- Front body of a robot-faced sightseeing cart: hood and both front wings, with some raised decoration on the chest.
- Datum: ground under the middle of the front axle.
- Tyres: 383 mm across, 100 wide, centres 382.5 mm either side and 191.5 up. They rise up to 53 mm and steer up to 42 degrees.
- Supports: a rail, its top 659 mm up and its axis 272 mm back, reaching 225 mm either side; and a plate at the same height round a 30 mm square neck, 20 mm back. Cables rise behind the neck.
- It ends at a flat dashboard 285 mm back and at the floor, 265 mm up. The head's underside is 667 mm up.
- The bumper's tubes, 283 to 421 mm up, have their rear face 350 mm ahead.
- Sun, rain, heating 35 K above assembly. 300 a year.

At 300 a year a one-sided forming mould pays and an injection mould does not. ASA sheet of 5 mm, drawn to a nominal 3 mm wall, keeps its colour in sunlight.

Hood and wings come off the mould upward as one piece, so every upright wall leans at least 3 degrees. Edges are rounded at 92 mm or more and the hood flows into the wings at 40 mm, which keeps the sheet from thinning at corners. The bar and two slanted ribs stand 7 mm proud and also stiffen the broad front. The bar's underside undercuts the mould by some 2 mm, which the thin shell springs over. The slanted ribs end 410 mm up, still on the slope, where they undercut no more than the bar. Carried on down to 366 mm, where the front turns upright, their lower ends would undercut it by some 8 mm, too much to count on.

Wheel arches and chin are routed afterwards. The wings' underside is 539 mm up, 103 mm above a fully risen tyre.

Two screws at the neck, in 6.5 mm holes, locate the shell. The four on the rail, 252 mm further back, have 8.5 mm holes: 35 K moves the plastic about 0.9 mm against the steel at the outer two, and a 4.8 mm screw allows 1.85. The rims need such room too: the same heat moves them about 0.8 mm back and 1.1 mm down, and a close fit would jam. They are routed 2 mm short of dashboard and floor. A 60 mm hole passes neck and cables.

The model, in CadQuery:

```python
"""Nose."""

import cadquery as cq
from math import acos, cos, radians, sin, sqrt, tan

WHEELBASE = 1580
FLOOR_Z = 265
SIDES = (1, -1)  # left, right
WALL = 3
DRAFT = 3
SKIRT, TRIM = 25, 2  # a form runs on this far past its trim line; a sawn rim stops this short of what it meets, as the shell grows in the sun
HOOD_Z, DASH_Y = 662, 285
HOOD_AXIS_Y = 520  # the hood's front is round about an upright axis here
HOOD_PROFILE = [(-316, FLOOR_Z - SKIRT), (-309, 365, 150), (-158, HOOD_Z, 150)]  # y, z, radius
HOOD_HALF, HOOD_FLARE, HOOD_LEAN, HOOD_EDGE = 368, 7, 6, 105  # half width at the dash's foot, angles of the flank, edge radius
WING_PROFILE = [(-252, FLOOR_Z - SKIRT), (-234, 542, 135), (300, 542, 270), (318, FLOOR_Z - SKIRT)]  # y, z, radius
WING_ROOT, WING_HALF, WING_EDGE, WING_BLEND = 200, 461, 92, 40
CHIN_Z, WING_LIP_Z = 295, 425
CHIN_CORNER, CHIN_TURN, CHIN_RAKE, CHIN_R = (272, -248), 42, 42, 40
FRONT_ARCH = [(215, FLOOR_Z - SKIRT), (165, 400, 200), (20, 475, 170), (-170, WING_LIP_Z, 200)]  # y, z, radius
RIB_W, RIB_H = 28, 7
NOSE_RIBS = [((-105, 570), (105, 570)), *[((s * 138, 522), (s * 35, 410)) for s in SIDES]]  # ends: x, z; all on the slope, so that the shell comes off its mould
HEAD_Y = 20  # the neck's axis
SQUARE = (25, 25, 2, 3)
HOOD_SCREWS_X = (-180, -60, 60, 180)
NECK_SCREW_X = 50
SHELL_HOLE = 6.5
NECK_HOLE = 60
SLIDE_HOLE = 8.5
Y, Z = cq.Vector(0, 1, 0), cq.Vector(0, 0, 1)


def sind(angle):
    return sin(radians(angle))


def cosd(angle):
    return cos(radians(angle))


def tand(angle):
    return tan(radians(angle))


def outline(sketch, corners, inset=0):
    """A closed wire on this workplane from corners (u, v) or (u, v, radius), the first one sharp, drawn in by inset all round."""
    points = [cq.Vector(*c[:2]) for c in corners]
    ways = [(b - a).normalized() for a, b in zip(points, points[1:] + points[:1])]
    hand = 1 if sum(a.cross(b).z for a, b in zip(points, points[1:] + points[:1])) > 0 else -1
    moved, radii = [], []
    for k, c in enumerate(corners):
        a, b = Z.cross(ways[k - 1]) * hand, Z.cross(ways[k]) * hand
        moved.append(points[k] + (a + b) * (inset / (1 + a.dot(b))))
        radii.append(c[2] - (inset if a.cross(b).z * hand > 0 else -inset) if len(c) > 2 else 0)

    last = moved[0]
    sketch = sketch.moveTo(last.x, last.y)
    for k in range(1, len(moved)):
        p, r = moved[k], radii[k]
        back, on = ways[k - 1] * -1, ways[k]
        half = acos(back.dot(on)) / 2
        start = p + back * (r / tan(half)) if r else p
        if (start - last).Length > 1e-4:
            sketch = sketch.lineTo(start.x, start.y)
        last = start
        if r:
            middle = p + (back + on).normalized() * (r / sin(half) - r)
            last = p + on * (r / tan(half))
            sketch = sketch.threePointArc((middle.x, middle.y), (last.x, last.y))
    return sketch.close()


def beyond(origin, out):
    """All that lies past the plane through this point, on the side that out points to."""
    return cq.Workplane(cq.Plane(origin, normal=out)).rect(2 * WHEELBASE, 2 * WHEELBASE).extrude(WHEELBASE)


def sharp_edges(part, above):
    """The creases of a part that reach above this height."""
    def is_sharp(edge):
        faces = edge.ancestors(part.val(), "Face").Faces()
        if len(faces) != 2:
            return False
        middle = edge.positionAt(0.5)
        return middle.z > above and faces[0].normalAt(middle).getAngle(faces[1].normalAt(middle)) > radians(2)

    return part.edges().filter(is_sharp)


def before_axis(edge):
    return edge.positionAt(0.5).y < HOOD_AXIS_Y - 1


DASH_RAIL_Y = DASH_Y - SQUARE[0] / 2
HOOD_SCREWS, NECK_SCREWS = [(x, DASH_RAIL_Y) for x in HOOD_SCREWS_X], [(s * NECK_SCREW_X, HEAD_Y) for s in SIDES]
NOSE_HOLES = [(HOOD_SCREWS, SLIDE_HOLE), (NECK_SCREWS, SHELL_HOLE), ([(0, HEAD_Y)], NECK_HOLE)]


def hood_form(inset):
    foot = FLOOR_Z - SKIRT
    profile = [*HOOD_PROFILE, (HOOD_AXIS_Y + inset, HOOD_Z), (HOOD_AXIS_Y + inset, foot)]
    hood = outline(cq.Workplane("XZ", origin=(-HOOD_AXIS_Y, HOOD_AXIS_Y, 0)), profile, inset).revolve(
        180, (HOOD_AXIS_Y, 0, 0), (HOOD_AXIS_Y, 1, 0)
    )
    for s in SIDES:
        out = cq.Vector(s, -tand(HOOD_FLARE), tand(HOOD_LEAN)).normalized()
        hood = hood.cut(beyond(cq.Vector(s * HOOD_HALF, DASH_Y, FLOOR_Z) - out * inset, out))
    return sharp_edges(hood, foot + 10).filter(before_axis).fillet(HOOD_EDGE - inset)


def on_hood(x, z):
    """The point of the hood's slope at this x and z, and its normal."""
    (y0, z0, _), (y1, z1, _) = HOOD_PROFILE[1:]
    slope = (y1 - y0) / (z1 - z0)
    r = HOOD_AXIS_Y - y0 - (z - z0) * slope
    ahead = sqrt(r * r - x * x)
    return cq.Vector(x, HOOD_AXIS_Y - ahead, z), cq.Vector(x / r, -ahead / r, slope).normalized()


def rib_form(ends, inset):
    (a, _), (b, _) = (on_hood(*e) for e in ends)
    middle, _ = on_hood((a.x + b.x) / 2, (a.z + b.z) / 2)
    r = (RIB_W ** 2 / 4 + RIB_H ** 2) / (2 * RIB_H)
    spine = cq.Edge.makeThreePointArc(*[p - on_hood(p.x, p.z)[1] * (r - RIB_H) for p in (a, middle, b)])

    def across(t, way):
        """The workplane square to the spine at t."""
        p = spine.positionAt(t)
        return cq.Workplane(cq.Plane(p, spine.arcCenter() - p, spine.tangentAt(t) * way))

    rib = across(0, 1).circle(r - inset).sweep(cq.Workplane(obj=spine))
    for t, way in ((0, -1), (1, 1)):
        rib = rib.union(across(t, way).sphere(r - inset, angle1=0))
    return rib


def nose_form(inset):
    foot = FLOOR_Z - SKIRT + 2 * WALL
    wing = (
        outline(cq.Workplane("YZ", origin=(WING_ROOT + inset, 0, 0)), WING_PROFILE, inset)
        .extrude(WING_HALF)
        .cut(beyond(cq.Vector(WING_HALF - inset, 0, FLOOR_Z), cq.Vector(1, 0, tand(DRAFT))))
    )
    wing = sharp_edges(wing, foot).fillet(WING_EDGE - inset)
    nose = wing.mirror("YZ", union=True).union(hood_form(inset)).cut(beyond(cq.Vector(0, 0, foot), Z * -1))
    nose = sharp_edges(nose, foot + 1).filter(before_axis).fillet(WING_BLEND + inset)
    for ends in NOSE_RIBS:
        nose = nose.union(rib_form(ends, inset))
    return nose


def nose_trim():
    """What is routed off under the chin and the wings."""
    foot, reach = FLOOR_Z - SKIRT, 2 * WING_HALF
    arch = [*FRONT_ARCH, (-WING_HALF, WING_LIP_Z), (-WING_HALF, foot)]
    corner = cq.Plane(
        cq.Vector(*CHIN_CORNER, 0),
        cq.Vector(cosd(CHIN_TURN), sind(CHIN_TURN), 0),
        cq.Vector(sind(CHIN_TURN), -cosd(CHIN_TURN), 0),
    )
    chin = [(-reach, CHIN_Z), (0, CHIN_Z, CHIN_R), (CHIN_RAKE, WING_LIP_Z, CHIN_R / 2), (2 * CHIN_RAKE, WING_LIP_Z), (2 * CHIN_RAKE, HOOD_Z), (-reach, HOOD_Z)]
    return (
        outline(cq.Workplane("YZ"), arch)
        .extrude(reach)
        .cut(outline(cq.Workplane(corner), chin).extrude(WING_ROOT, both=True))
        .mirror("YZ", union=True)
    )


nose = (
    nose_form(0)
    .cut(nose_form(WALL))
    .cut(beyond(cq.Vector(0, DASH_Y - TRIM, 0), Y))
    .cut(beyond(cq.Vector(0, 0, FLOOR_Z + TRIM), Z * -1))
    .cut(nose_trim())
)
for places, diameter in NOSE_HOLES:
    nose = nose.cut(cq.Workplane("XY", origin=(0, 0, HOOD_Z)).pushPoints(places).circle(diameter / 2).extrude(6, both=True))

result = nose
```
